Job: carry a tug's drive wheel so that the gearbox behind it sees torque only. Positions are along the axle from the arm's outer face, outward positive.

- Arm: 12 thick with a 50 bore. The gearbox's spigot fills the far 3 of that bore; its four M6 threads are evenly spaced on a 70 circle.
- Two sealed 6004 bearings (20 x 42 x 12) sit on the axle at -1 to 11 and 23 to 35.
- The axle enters from the arm's side with both bearings on it.
- A turning wheel surrounds the housing: 112 inside diameter from 9 outward, closed by a web at 42. A turning 26 mm spacer fills the axle from 35 to 42.
- Loads at 34: 455 N up, 273 N fore and aft, and 243 N sideways at 75 radius.
- 400 a year.

Taken together, the loads put about 1,350 N on the outer bearing, so the two seats must be in line. I turn the housing from 6061-T6 bar and cut the 42 mm bearing bore and the locating spigot in one chucking.

The bore is open toward the arm, because the axle comes in from there. A 36 mm lip at the outer end stops the outer bearing, and a circlip groove in the spigot holds the inner one. The lip still clears the spacer by 5 mm all round.

The 86 mm flange is 8 mm thick and takes four M6 screws that run through the arm into the gearbox, so one set holds all three. The spigot is 6.5 mm long and stays clear of the gearbox's. The 54 mm body has 6 mm walls; at its root, 30 N m gives about 3 MPa. It ends at 38, 4 mm short of the wheel's web.

CAD program (CadQuery, mm):

```python
"""Bearing housing."""

import cadquery as cq

ARM_X = 174
ARM_T = 12
PILOT_D, GEAR_PCD = 50, 70
HOUSING_X, HOUSING_FLANGE_D, HOUSING_FLANGE_T, HOUSING_D, HOUSING_L, SPIGOT_L = ARM_X + ARM_T, 86, 8, 54, 38, 6.5
BEARING_D = 42
BEARING_W = 12
BEARING_X = (185, 209)
RING_GROOVE_D = 44.5
RING_GROOVE_W = 1.85
SPACER_X = BEARING_X[1] + BEARING_W
CLEARANCE = {3: 3.4, 4: 4.5, 5: 5.5, 6: 6.6, 8: 9, 10: 11}


def half_section(profile):
    """The sketch of a turned piece, from (diameter, z) corners."""
    return cq.Workplane("XZ").polyline([(d / 2, z) for d, z in profile]).close()


RING_SEAT = BEARING_X[0] - HOUSING_X
HOUSING_FLOOR = SPACER_X - HOUSING_X
HOUSING_PROFILE = [
    (BEARING_D + 1, -SPIGOT_L), (PILOT_D - 1.05, -SPIGOT_L), (PILOT_D - 0.05, 0.5 - SPIGOT_L), (PILOT_D - 0.05, 0),
    (HOUSING_FLANGE_D - 1, 0), (HOUSING_FLANGE_D, 0.5), (HOUSING_FLANGE_D, HOUSING_FLANGE_T), (HOUSING_D, HOUSING_FLANGE_T),
    (HOUSING_D, HOUSING_L - 1), (HOUSING_D - 2, HOUSING_L), (BEARING_D - 6, HOUSING_L), (BEARING_D - 6, HOUSING_FLOOR),
    (BEARING_D, HOUSING_FLOOR), (BEARING_D, RING_SEAT), (RING_GROOVE_D, RING_SEAT), (RING_GROOVE_D, RING_SEAT - RING_GROOVE_W),
    (BEARING_D, RING_SEAT - RING_GROOVE_W), (BEARING_D, 0.5 - SPIGOT_L)]

holes = (
    cq.Workplane("XY")
    .polarArray(GEAR_PCD / 2, 45, 360, 4)
    .circle(CLEARANCE[6] / 2)
    .extrude(HOUSING_FLANGE_T)
)

housing = half_section(HOUSING_PROFILE).revolve(360, (0, 0, 0), (0, 1, 0)).cut(holes)

result = housing
```
